In a robot's spring balancer a 60 mm rod slides 150 mm in and out of a cast shell, and this part keeps it straight. Take the shell's front face as zero. The shell has a 100 mm bore, 42 mm deep and open to the inside, and six M10 threads on a 136 mm circle. Inside, the part stands within a spring of 150 mm bore, and the piston comes no nearer than 420 mm; outside, the rod's end fitting comes to 60 mm. Two bought plain bushes, 60 × 70 × 50 mm, carry the rod. Friction in the balancer's pivots puts a tilting moment of about 220 N·m on the rod. Yearly need: 600.

The tilting moment is best carried by setting the bushes far apart. One goes flush with the outer end and the other at the inner end of a long tube, 136 mm between their middles. Each then bears 220 / 0.136 = 1.6 kN, or 0.5 MPa on its 60 × 50 mm.

I turn the guide from C45 tube. It reaches 170 mm into the shell, 98 mm across, which leaves 26 mm to the spring all round. Only the 34 mm behind the flange is brought to 99.96 mm, to centre it in the shell's bore. The bushes are pressed into 70 mm bores from either end, and a 64 mm bore between them forms the shoulders that they stop against and stays clear of the rod. The flange is 160 mm across and 16 mm thick, with six 11 mm holes, and ends 44 mm short of the rod's fitting.

CAD program (FreeCAD, mm):

```python
"""Rod guide. The shell's front face is at z = 570, and z points out of the shell."""

import math

import FreeCAD as App
import Part
from FreeCAD import Vector


def polar(r, angle):
    return r * math.cos(math.radians(angle)), r * math.sin(math.radians(angle))


def ring(r, count, start=0.0):
    return [polar(r, start + 360 * k / count) for k in range(count)]


def contour(start, steps, chamfer, inside=False):
    """The points (r, z) along a row of steps, with their outer corners chamfered."""
    sign, points = -1 if inside else 1, []
    for k, (d, end) in enumerate(steps):
        r, z = d / 2, steps[k - 1][1] if k else start
        before, after = (not 0 <= n < len(steps) or sign * (d - steps[n][0]) > 2 * chamfer + 1 for n in (k - 1, k + 1))
        points += [(r - sign * chamfer, z), (r, z + chamfer)] if before else [(r, z)]
        points += [(r, end - chamfer), (r - sign * chamfer, end)] if after else [(r, end)]
    return points


SLIP = 0.04  # a spigot's clearance, on the diameter
SHELL_FRONT = 570
GLAND_SCREWS = ring(68, 6, 30)

# steps (diameter, z of its end) from z = start
start = 400
outside = [(98, 536), (100 - SLIP, SHELL_FRONT), (160, 586)]
inside = [(70, 450), (64, 536), (70, 586)]
chamfer = 1

end = outside[-1][1]
bore = contour(start, inside, chamfer, True)
points = [Vector(r, 0, z) for r, z in contour(start, outside, chamfer) + bore[::-1]]
section = Part.Face(Part.makePolygon(points + points[:1]))
piece = section.revolve(Vector(0, 0, 0), Vector(0, 0, 1), 360)

screws = [Part.makeCylinder(11 / 2, 17 + 1, Vector(x, y, end - 17)) for x, y in GLAND_SCREWS]
result = piece.cut(screws)
Part.show(result)
```
